A clear window is wanted across the nose of a toy drone, to spread the light of two lamps on a board about 7 mm behind it. It drops in from above before the top shell closes over it.

Datum: middle of the sill, on the nose's outer face; y runs backward, z up. The opening is 17.2 mm wide at the sill and 5.2 mm high, with its top crowned to a 55 mm radius. The walls round it are 0.9 mm thick. Behind the upper edge, the shell's roof is 6 mm above the sill. Below the sill, the wall's inner face lies at about y 1.0, and two ribs at x ±6.6 have their front faces at y 2.3. A deck lies at z −2.9. A camera barrel runs under the middle, 4.4 mm wide, its top at z −1.5.

It must not fall out forward or backward in a crash. Dry rooms; 200,000 a year.

Clear polycarbonate passes the light and stands a knock on the nose. The window itself is 17 mm wide and 5 mm high, with a front that bows forward in plan.

I hold it without screws or glue. A 1 mm flange behind it rises 0.7 mm above the window, so it overlaps the shell's upper edge by 0.5 mm and cannot leave forward. Below, the flange runs on as two legs, 2.1 mm down, between the sill's inner face and the two ribs. They stop 0.8 mm above the deck, so the window rests on the sill alone. Their lower rear edges are chamfered to find the gap from above. An arch 6 mm wide between the legs clears the camera barrel by 0.7 mm.

A solid bar would be 3 mm thick in the middle and would sink as it cools. A recess of 13 x 2.5 mm from behind leaves about 1.2 to 1.6 mm there. The piece is injection moulded and drawn front to back.

CAD program (OpenSCAD, mm):

```openscad
// Light bar, drawn in the drone's place: the brief's datum lies at x = 0, y = NOSE_Y, z = BAR_Z. The canopy is the top shell; the frame under it has the sill, the ribs and the deck.

$fn = 96;

SEAM_Z = 19;
WALL = 0.9;
DRAFT = 2;
PLAY = 0.1;
LEAD_IN = 0.3;
INNER_R = 0.4;
NOSE_Y = -40.5;
BEVEL_Z = 29.5;
CROWN_R = 55;
// light bar in the nose
BAR_W = 17;
BAR_Z = 22.7;
BAR_TOP_Z = 27.7;
BAR_BULGE = 0.8;
BAR_PROUD = 0.2;
// behind the canopy's brow and the frame's sill
BAR_FLANGE_W = 15;
BAR_FLANGE_T = 1;
BAR_FLANGE_RISE = 0.7;
BAR_FLANGE_DROP = 2.1;
BAR_ARCH_W = 6;
BAR_ARCH_Z = 21.9;
BAR_CORE = [13, 2.5, 1.4];                  // width, height, depth
BAR_BACK_Y = NOSE_Y + WALL + 2 * PLAY;
ARC_STEPS = 64;
EPS = 0.01;

// Points of a shallow arc from x = -half to half, its crest at the origin.
function crest(half, sag) =
    let (r = (half * half + sag * sag) / (2 * sag), a = asin(half / r))
    [for (i = [0 : ARC_STEPS])
        let (t = a * (2 * i / ARC_STEPS - 1))
        [r * sin(t), r * (cos(t) - 1)]];

// The light bar seen from ahead, crowned like the canopy.
module bar_outline(play, bottom) {
    half = BAR_W / 2 + play;
    top = BAR_TOP_Z + play;
    polygon(concat(
        [for (p = crest(half, half * half / (2 * CROWN_R))) [p[0], top + p[1]]],
        [[half, bottom], [-half, bottom]]
    ));
}

// Stands a profile up at the bar's back, its height running ahead.
module upright() {
    translate([0, BAR_BACK_Y, 0]) rotate([90, 0, 0]) children();
}

// The flange hooks behind the canopy's brow, and runs down as two legs between the frame's sill and its ribs, clear of the deck.
module flange() {
    bottom = BAR_Z - BAR_FLANGE_DROP;
    difference() {
        upright()
            translate([0, 0, -BAR_FLANGE_T])
                linear_extrude(BAR_FLANGE_T)
                    difference() {
                        intersection() {
                            bar_outline(BAR_FLANGE_RISE, bottom);
                            translate([-BAR_FLANGE_W / 2, SEAM_Z])
                                square([BAR_FLANGE_W, BEVEL_Z - SEAM_Z]);
                        }
                        translate([-BAR_ARCH_W / 2, SEAM_Z])
                            square([BAR_ARCH_W, BAR_ARCH_Z - SEAM_Z]);
                    }
        translate([0, BAR_BACK_Y + BAR_FLANGE_T, bottom])
            rotate([90, 0, 90])
                linear_extrude(BAR_FLANGE_W + 2, center = true)
                    polygon([[-LEAD_IN - EPS, -EPS], [EPS, -EPS], [EPS, LEAD_IN + EPS]]);
    }
}

// The lens, bulged ahead in plan.
module lens() {
    front = NOSE_Y - BAR_PROUD;
    half = BAR_W / 2 + 1;
    tip = front - BAR_BULGE + PLAY;
    intersection() {
        upright()
            linear_extrude(BAR_BACK_Y - front + BAR_BULGE)
                bar_outline(0, BAR_Z);
        linear_extrude(BEVEL_Z)
            polygon(concat(
                [for (p = crest(half, front + 0.2 - tip)) [p[0], tip - p[1]]],
                [[half, 0], [-half, 0]]
            ));
    }
}

// cored from behind to an even wall
module core() {
    upright()
        translate([0, (BAR_Z + BAR_TOP_Z) / 2 - 2 * PLAY, -BAR_FLANGE_T - EPS])
            hull()
                for (x = [-1, 1], y = [-1, 1])
                    translate([x * (BAR_CORE[0] / 2 - INNER_R), y * (BAR_CORE[1] / 2 - INNER_R), 0])
                        cylinder(
                            h = BAR_CORE[2] + EPS,
                            r1 = INNER_R + EPS * tan(DRAFT),
                            r2 = INNER_R - BAR_CORE[2] * tan(DRAFT)
                        );
}

// The clear nose lens.
module light_bar() {
    difference() {
        union() {
            lens();
            flange();
        }
        core();
    }
}

light_bar();
```
